Two air cylinders hold a metal magazine still while boards are pushed into it, and each needs a soft, gripping face on its flat steel end plate of 81 x 30 mm. With the cylinders open, the bare end plates stand 21 and 11 mm from the magazine, and their strokes are 20 and 10 mm. The force is 185 N at most. One of them works through a notch 88 mm wide, whose floor lies 16.5 mm below the cylinder's axis. 400 a year, indoors.

Both strokes end 1 mm short of the magazine, so the pad has to bridge that gap and leave some stroke in hand. At 5 mm thick it meets the magazine with 4 mm of stroke left at either cylinder, which covers magazine tolerances and the pad's own squeeze.

Rubber grips painted or bare metal and doesn't mark it. The pad measures 76 x 28 mm, so it stays 2.5 mm and 1 mm inside the plate's edges, where glue can hold it all round and nothing catches. In the notch that leaves 6 mm at each side and 2.5 mm above the floor.

The pressure is only 185 N / 2,114 mm² = 0.09 MPa, so a plain sheet without ribs will do. It is laser-cut, which needs no die; the corners have a 4 mm radius so that they don't start to peel.

The part in CadQuery (millimetres):

```python
"""Clamp pad."""

import cadquery as cq

PAD_T = 5

result = (
    cq.Workplane("XY")
    .rect(76, 28)
    .extrude(PAD_T)
    .edges("|Z")
    .fillet(4)
)
```
